A steering servo's case is split into three shells. This is the centre one, which carries motor, gear pins and output. Heights z are above the servo's base; y runs from the case's middle towards the lead.

- Seams at z 5.8 and 27.0; passes a 41 x 20.5 mm opening.
- Motor Ø17 x 18: front face z 22.1, y -10.25, pilot boss Ø5 x 1.1, two M1.6 holes 12 apart. Its Ø3.8 pinion reaches z 26.1 and meshes towards +y.
- Centre pin's bush, Ø4, from z 22.95, y -0.8. The wheel that the motor drives, Ø16.3, turns round this pin from z 24.75 to 25.75.
- Far pin Ø1.5, foot z 27.7, y -9.8. A bell of 9 mm bore turns round it, from z 26.35 to its ceiling at 30.8.
- Output bearing, 5 mm bore, z 26.4 to 29.4, y 10.2, 166 N sideways. A potentiometer's Ø3 shaft passes up through it.
- The potentiometer's body, 10 x 10 mm, lies below on the same axis, z 17.6 to 22.0, with a pilot Ø4 x 0.8 on top and one 1.7 mm screw at y 3.0.
- Top cover's two pegs, Ø1.5, reach 2.2 mm below the upper seam at x 8.35, y 15.3 and at x -8.35, y -15.3.
- Circuit board, 17 mm wide, top face z 3.6, must not lift by more than 0.3 mm.
- Four 2 mm screws, 15.6 x 35.8 apart, run through.
- Seats within 0.03 mm; motor can at 85 °C.
- 30,000 a year.

Pins, motor and bearing must keep their places beside a hot motor, so the shell is moulded in PBT-GF30, which stays stiff enough at 85 °C and takes up little water. One 1.6 mm deck holds every seat, and the mould cores the rooms above and below it from both ends.

The far pin stands nearly over the motor's pinion. A hood of 3.65 mm radius covers that pinion and rises into a post for the pin. It clears the bell by 0.4 mm, since the two axes are 0.45 mm apart. The hood is open towards the mesh, so a cone on the core can form its hollow and shut against the cavity there, with no slide.

The bearing sits on a hollow post, 4.99 mm outside and about 3.3 mm inside. Where it leaves the collar round its foot, 166 N x 1.6 mm / 9.7 mm³ gives 27 MPa. Walls of 1.2 mm leave 17.8 mm at the lower seam and 17.5 mm at the deck for the 17 mm motor, and the screws run through columns in the corners.

CAD program (build123d, mm):

```python
"""Middle case."""

import math
from collections import namedtuple
from functools import cache
from build123d import *

DRAFT, RIB_DRAFT = 0.5, 1.0
WALL, LOWER_WALL = 1.3, 1.2  # round the gears, and round motor and board
LOWER_SEAM, UPPER_SEAM = 5.8, 27.0
CASE_W, CASE_L, CASE_R = 20.2, 40.5, 1.4  # at the lower seam, where the case is widest; for the standard chassis opening, 41 x 20.5
COVER_W = 20.0
COVER_L = 40.3
SCREW_PITCH_X, SCREW_PITCH_Y = 15.6, 35.8
SCREW_WAIST_D = 2.2
COLUMN_R, INSIDE_R, INSIDE_CORNER_R = 2.0, 0.35, 0.6
TONGUE_T, TONGUE_H, TONGUE_PLAY = 0.45, 0.7, 0.05
TONGUE_SIDE_L, TONGUE_END_L, TONGUE_END_PLAY, REBATE_H = 26.0, 9.0, 0.12, 0.85
PEG_X, PEG_Y, PEG_D, PEG_L = 8.35, 15.3, 1.5, 2.2  # two pegs set the top cover to the deck, before the pins meet their bushes
PEG_PLAY = 0.04
PEG_SLOT = 0.2
PEG_BOSS_R = 1.5
BURY = 0.3  # how far a rib runs into its wall, or a cut into the open
LEAD_IN = 0.3  # chamfer of bores, seats and pegs
LEDGE_YS = (-13.0, 11.0)
STEP_TAPER = 0.1
BOSS_TAPER = 0.05
Gear = namedtuple("Gear", "module teeth shift backlash z0 z1")
SHIFT = 0.35
BACKLASH, CLOSE_BACKLASH = 0.03, 0.015  # off each tooth; with the play of pins and bearings the horn rocks 0.8 degrees
MOTOR_PINION = Gear(0.3, 10, SHIFT, BACKLASH, 23.6, 26.1)
WHEEL_1 = Gear(0.3, 53, -SHIFT, BACKLASH, 24.75, 25.75)
PINION_1 = Gear(0.3, 12, SHIFT, BACKLASH, 24.6, 28.15)
WHEEL_2 = Gear(0.3, 48, -SHIFT, BACKLASH, 26.35, 27.65)
PINION_3 = Gear(0.4, 13, SHIFT, CLOSE_BACKLASH, 28.25, 35.35)
OUTPUT_WHEEL = Gear(0.4, 42, -SHIFT, CLOSE_BACKLASH, 28.4, 32.4)


def centres(pinion, wheel):
    return pinion.module * (pinion.teeth + wheel.teeth) / 2


OUTPUT_Y = 10.2
CENTRE_Y = OUTPUT_Y - centres(PINION_3, OUTPUT_WHEEL)
FAR_Y = CENTRE_Y - centres(PINION_1, WHEEL_2)
MOTOR_Y = CENTRE_Y - centres(MOTOR_PINION, WHEEL_1)
LOWER_BUSH_Z = 22.95
BUSH_PRESS = 0.03
Pin = namedtuple("Pin", "d length z0")
CENTRE_PIN = Pin(2.0, 13.8, LOWER_BUSH_Z)  # 250 N from the last two meshes bend it with 600 MPa at stall
FAR_PIN = Pin(1.5, 9.0, 27.7)
PIN_PRESS = 0.01
POST_PRESS = 0.015
Bush = namedtuple("Bush", "bore d boss_r")
DECK_BUSH = Bush(CENTRE_PIN.d - PIN_PRESS, 4.0, 3.0)
Bearing = namedtuple("Bearing", "bore outside width z0")
LOWER_BEARING = Bearing(5.0, 11.0, 3.0, 26.4)  # open 685 (ISO 618/5; only the shielded one is 5 wide), in a skirt under the wheel
FLOAT = 0.1  # the output's end play each way, so that closing the case never preloads its bearings
RING_PLAY = 0.01
DECK_Z0, DECK_Z1 = 22.1, 23.7
RIB_T, RIB_H = 1.0, 2.1
PARTITION_T, PARTITION_Z = 1.1, 13.0
POCKET_PLAY, PILOT_PLAY, PILOT_CHAMFER = 0.1, 0.02, 0.2
MOTOR_PILOT_PLAY = 0.01
CENTRE_BOSS_TOP, POT_BOSS_TOP = 24.4, 24.1
HOLDER_T, HOLDER_X, POT_FRAME_L = 1.2, 7.5, 8.0
HOOD_R, HOOD_FRONT, HOOD_CEILING, HOOD_TOP = 3.65, 1.2, 26.4, 27.6
POST_TOP, POST_DRAFT = 30.5, 3.2
COLLAR_D, COLLAR_FRONT, SPIGOT_TOP, SPIGOT_BORE_D = 6.4, 1.2, 29.1, 3.3
COLLAR_TOP, SPIGOT_D = LOWER_BEARING.z0 - FLOAT, LOWER_BEARING.bore - RING_PLAY
MOTOR_D = 17.0
MOTOR_BOSS_D = 5.0
MOTOR_SCREW_PITCH = 12.0
MOTOR_SCREW_CLEAR_D = 1.9
MOTOR_SEAT_D, MOTOR_SEAT_Z = 3.6, 23.3  # sunk, so that the screws grip 1.8 deep; they are set with thread lock
POT_W = 10.0
POT_H = 4.4
POT_GAP = 0.1
POT_PILOT_D, POT_PILOT_H = 4.0, 0.8
POT_EAR_OFFSET = 7.2
POT_EAR_T = 0.8
POT_EAR_D = 3.8
POT_SCREW_PILOT_D = 1.35
POT_SCREW_PILOT_L = 4.8
POT_FRAME_Z = 19.6
POT_Z = DECK_Z0 - POT_GAP - POT_H
BOARD_T = 0.8
BOARD_Z = 2.8
BOARD_PLAY = 0.3
BOARD_TOP = BOARD_Z + BOARD_T
UP = (Align.CENTER, Align.CENTER, Align.MIN)
DOWN = (Align.CENTER, Align.CENTER, Align.MAX)


def level(z):
    return Plane.XY.offset(z)


def lean(height, angle=DRAFT):
    """How far a drafted face moves over a height."""
    return height * math.tan(math.radians(angle))


def drafted(sketch, height, angle=DRAFT, end_r=0.0):
    """A level sketch extruded up or down, narrowing as it goes; end_r rounds the edges of its far end."""
    solids = []
    for face in sketch.faces():
        way = (0, 0, math.copysign(1, height))
        with BuildPart() as prism:
            extrude(face, amount=abs(height), dir=way)
            sides = [side for side in prism.faces() if abs(side.normal_at().Z) < 0.5]
            draft(sides, Plane(face.center(), z_dir=way), angle)
            if end_r:
                fillet(prism.faces().sort_by(Axis((0, 0, 0), way))[-1].edges(), end_r)
        solids.append(prism.part)
    return solids


def screw_places():
    return GridLocations(SCREW_PITCH_X, SCREW_PITCH_Y, 2, 2)


def peg_places():
    return Locations((PEG_X, PEG_Y, UPPER_SEAM), (-PEG_X, -PEG_Y, UPPER_SEAM))


def corners(radius, pitch_x=SCREW_PITCH_X, pitch_y=SCREW_PITCH_Y, reach=4.0):
    """A round about each screw, carried out past the corner of the case."""
    with BuildSketch() as rounds:
        with GridLocations(pitch_x + reach, pitch_y + reach, 2, 2):
            RectangleRounded(reach + 2 * radius, reach + 2 * radius, radius)
    return rounds.sketch


def room_outline(z, width, length, column_r=COLUMN_R):
    """The inside of a shell, with a screw column in each corner."""
    with BuildSketch(level(z)) as room:
        Rectangle(width, length)
        add(corners(column_r), mode=Mode.SUBTRACT)
        fillet([v for v in room.vertices() if abs(v.X) > width / 2 - 0.01 or abs(v.Y) > length / 2 - 0.01], INSIDE_CORNER_R)
    return room.sketch


def tongues(z, width, length, ends=(-1, 1), rebates=False):
    """Straight tongues on the inner half of a rim, or the rebates that take them."""
    play, end_play, run_in = (TONGUE_PLAY, TONGUE_END_PLAY, BURY) if rebates else (0, 0, 0)
    reach = TONGUE_T + play + run_in
    with BuildSketch(level(z)) as rim:
        with GridLocations(width + 2 * (TONGUE_T + play) - reach, 0, 2, 1):
            Rectangle(reach, TONGUE_SIDE_L + 2 * end_play)
        with Locations(*((0, end * (length / 2 + TONGUE_T + play - reach / 2)) for end in ends)):
            Rectangle(TONGUE_END_L + 2 * end_play, reach)
    return rim.sketch


def half_section(points):
    with BuildSketch(Plane.XZ) as section:
        Polygon(*points, align=None)
    return section.sketch


def post_r(z):
    """The cone over the motor pinion: hollow up to the hood's ceiling, and the far pin's post above it."""
    return (MOTOR_BOSS_D + MOTOR_PILOT_PLAY) / 2 - lean(z - DECK_Z1, POST_DRAFT)


def hood_hollow():
    with BuildPart() as hollow:
        bore = post_r(DECK_Z1)
        revolve(half_section([(0, DECK_Z0), (bore + LEAD_IN, DECK_Z0), (bore, DECK_Z0 + LEAD_IN), (bore, DECK_Z1),
                              (post_r(HOOD_CEILING), HOOD_CEILING), (0, HOOD_CEILING)]), Axis.Z)
    return hollow.part


def pot_bore():
    pilot, bore = POT_PILOT_D / 2 + PILOT_PLAY, SPIGOT_BORE_D / 2
    with BuildPart() as hollow:
        revolve(half_section([(0, DECK_Z0), (pilot + PILOT_CHAMFER, DECK_Z0), (pilot, DECK_Z0 + PILOT_CHAMFER), (pilot, DECK_Z0 + POT_PILOT_H),
                              (bore + lean(SPIGOT_TOP - DECK_Z0), DECK_Z0 + POT_PILOT_H + LEAD_IN),
                              (bore, SPIGOT_TOP), (0, SPIGOT_TOP)]), Axis.Z)
    return hollow.part


def screw_way(z):
    """Half a screw hole of the middle case: from a seam at z to half height, where the two core pins meet."""
    waist, r = (LOWER_SEAM + UPPER_SEAM) / 2, SCREW_WAIST_D / 2
    with BuildPart() as way:
        revolve(half_section([(0, z), (r + lean(abs(z - waist)), z), (r, waist), (0, waist)]), Axis.Z)
    return way.part


@cache
def make_middle_case():
    inner_w, inner_l = CASE_W - 2 * LOWER_WALL, CASE_L - 2 * LOWER_WALL
    top_w, top_l = COVER_W - 2 * WALL, COVER_L - 2 * WALL
    with BuildPart() as case:
        with BuildSketch(level(LOWER_SEAM), mode=Mode.PRIVATE) as plan:
            RectangleRounded(CASE_W, CASE_L, CASE_R)
        add(drafted(plan.sketch, UPPER_SEAM - LOWER_SEAM))

        # rooms below and above the deck
        add(drafted(room_outline(LOWER_SEAM, inner_w, inner_l), DECK_Z0 - LOWER_SEAM, end_r=INSIDE_R), mode=Mode.SUBTRACT)
        add(drafted(room_outline(UPPER_SEAM, top_w, top_l), DECK_Z1 - UPPER_SEAM, end_r=INSIDE_R), mode=Mode.SUBTRACT)
        extrude(tongues(UPPER_SEAM, top_w, top_l), amount=TONGUE_H)
        extrude(tongues(LOWER_SEAM, inner_w, inner_l, ends=(-1,), rebates=True), amount=REBATE_H, mode=Mode.SUBTRACT)

        # seats of the top cover's pegs: a round one beside the output, and a slot that points at it
        with peg_places():
            Cone(PEG_BOSS_R + BOSS_TAPER, PEG_BOSS_R, UPPER_SEAM - DECK_Z1, align=DOWN)
        with BuildSketch(level(UPPER_SEAM)):
            with Locations((PEG_X, PEG_Y)):
                Circle((PEG_D + PEG_PLAY) / 2)
            with Locations((-PEG_X, -PEG_Y)):
                SlotCenterToCenter(PEG_SLOT, PEG_D + PEG_PLAY, rotation=math.degrees(math.atan2(PEG_Y, PEG_X)))
        extrude(amount=-PEG_L - BURY, mode=Mode.SUBTRACT)

        # under the deck: wall of the motor pocket, frame and screw boss of the potentiometer, ribs that hold the board down
        with BuildSketch(level(DECK_Z0), mode=Mode.PRIVATE) as partition:
            with Locations((0, MOTOR_Y + MOTOR_D / 2 + POCKET_PLAY + PARTITION_T / 2)):
                Rectangle(inner_w + 2 * BURY, PARTITION_T)
        add(drafted(partition.sketch, PARTITION_Z - DECK_Z0))
        with BuildSketch(level(DECK_Z0), mode=Mode.PRIVATE) as frame:
            with Locations((0, OUTPUT_Y)), GridLocations(POT_W + 2 * POCKET_PLAY + RIB_T, 0, 2, 1):
                Rectangle(RIB_T, POT_FRAME_L)
        add(drafted(frame.sketch, POT_FRAME_Z - DECK_Z0, RIB_DRAFT))
        with Locations((0, OUTPUT_Y - POT_EAR_OFFSET, POT_Z + POT_EAR_T)):
            Cone(POT_EAR_D / 2, POT_EAR_D / 2 + BOSS_TAPER, DECK_Z0 - POT_Z - POT_EAR_T, align=UP)
            Cylinder(POT_SCREW_PILOT_D / 2, POT_SCREW_PILOT_L, align=UP, mode=Mode.SUBTRACT)
        with Locations((0, OUTPUT_Y - POT_EAR_OFFSET, DECK_Z1)):
            Cone(POT_EAR_D / 2, POT_EAR_D / 2 - POT_BOSS_TOP + DECK_Z1, POT_BOSS_TOP - DECK_Z1, align=UP)
        with BuildSketch(level(DECK_Z0), mode=Mode.PRIVATE) as ribs:
            rib_w = inner_w / 2 + POCKET_PLAY - HOLDER_X
            with Locations((0, LEDGE_YS[1])), GridLocations(2 * HOLDER_X + rib_w, 0, 2, 1):
                Rectangle(rib_w, HOLDER_T)
        add(drafted(ribs.sketch, BOARD_TOP + BOARD_PLAY - DECK_Z0))
        with Locations((0, LEDGE_YS[1], LOWER_SEAM)), GridLocations(inner_w - 2 * POCKET_PLAY + WALL, 0, 2, 1):
            Box(WALL, 2 * HOLDER_T, LOWER_SEAM - BOARD_Z, align=DOWN, mode=Mode.SUBTRACT)

        # on the deck: hood over the motor pinion with the far pin's post
        with BuildSketch(level(DECK_Z1), mode=Mode.PRIVATE) as hood:
            with Locations((0, MOTOR_Y)):
                Circle(HOOD_R)
            with Locations((0, MOTOR_Y + HOOD_FRONT + HOOD_R)):
                Rectangle(3 * HOOD_R, 2 * HOOD_R, mode=Mode.SUBTRACT)
        add(drafted(hood.sketch, HOOD_TOP - DECK_Z1, RIB_DRAFT))
        with Locations((0, MOTOR_Y, HOOD_CEILING)):
            Cone(post_r(HOOD_CEILING), post_r(POST_TOP), POST_TOP - HOOD_CEILING, align=UP)
        with Locations((0, MOTOR_Y, 0)):
            add(hood_hollow(), mode=Mode.SUBTRACT)
        with Locations((0, FAR_Y, POST_TOP)):
            socket = (FAR_PIN.d - POST_PRESS) / 2
            Cylinder(socket, POST_TOP - FAR_PIN.z0, align=DOWN, mode=Mode.SUBTRACT)
            Cone(socket, socket + LEAD_IN, LEAD_IN, align=DOWN, mode=Mode.SUBTRACT)
        with Locations((0, MOTOR_Y, DECK_Z0)), GridLocations(MOTOR_SCREW_PITCH, 0, 2, 1):
            Cylinder(MOTOR_SCREW_CLEAR_D / 2, DECK_Z1 - DECK_Z0, align=UP, mode=Mode.SUBTRACT)
        with Locations((0, MOTOR_Y, MOTOR_SEAT_Z)), GridLocations(MOTOR_SCREW_PITCH, 0, 2, 1):
            Cone(MOTOR_SEAT_D / 2, MOTOR_SEAT_D / 2 + BOSS_TAPER, DECK_Z1 - MOTOR_SEAT_Z, align=UP, mode=Mode.SUBTRACT)

        # seat of the centre pin's bush, and the hollow boss of the lower bearing with its ribs
        with Locations((0, CENTRE_Y, DECK_Z1)):
            Cone(DECK_BUSH.boss_r + STEP_TAPER, DECK_BUSH.boss_r, CENTRE_BOSS_TOP - DECK_Z1, align=UP)
        with Locations((0, CENTRE_Y, CENTRE_BOSS_TOP)):
            seat = (DECK_BUSH.d - BUSH_PRESS) / 2
            Cylinder(seat, CENTRE_BOSS_TOP - LOWER_BUSH_Z, align=DOWN, mode=Mode.SUBTRACT)
            Cone(seat, seat + LEAD_IN, LEAD_IN, align=DOWN, mode=Mode.SUBTRACT)
        with BuildSketch(level(DECK_Z1), mode=Mode.PRIVATE) as collar:
            with Locations((0, OUTPUT_Y)):
                Circle(COLLAR_D / 2 + lean(COLLAR_TOP - DECK_Z1, RIB_DRAFT))
            with Locations((0, OUTPUT_Y - COLLAR_FRONT - COLLAR_D / 2)):
                Rectangle(2 * COLLAR_D, COLLAR_D, mode=Mode.SUBTRACT)
        add(drafted(collar.sketch, COLLAR_TOP - DECK_Z1, RIB_DRAFT))
        with BuildSketch(level(DECK_Z1), mode=Mode.PRIVATE) as braces:
            with Locations((0, OUTPUT_Y)):
                Rectangle(top_w + 2 * BURY, RIB_T)
                Rectangle(RIB_T, top_l / 2 + BURY - OUTPUT_Y, align=(Align.CENTER, Align.MIN))
        add(drafted(braces.sketch, RIB_H, RIB_DRAFT))
        spigot = SPIGOT_D / 2
        with Locations((0, OUTPUT_Y, DECK_Z1)):
            Cone(spigot + BOSS_TAPER, spigot, COLLAR_TOP - DECK_Z1, align=UP)
        with Locations((0, OUTPUT_Y, COLLAR_TOP)):
            Cylinder(spigot, SPIGOT_TOP - LEAD_IN - COLLAR_TOP, align=UP)
        with Locations((0, OUTPUT_Y, SPIGOT_TOP)):
            Cone(spigot, spigot - PILOT_CHAMFER, LEAD_IN, align=DOWN)
        with Locations((0, OUTPUT_Y, 0)):
            add(pot_bore(), mode=Mode.SUBTRACT)
        with screw_places():
            add([screw_way(LOWER_SEAM), screw_way(UPPER_SEAM)], mode=Mode.SUBTRACT)
    return case.part


result = make_middle_case()
```
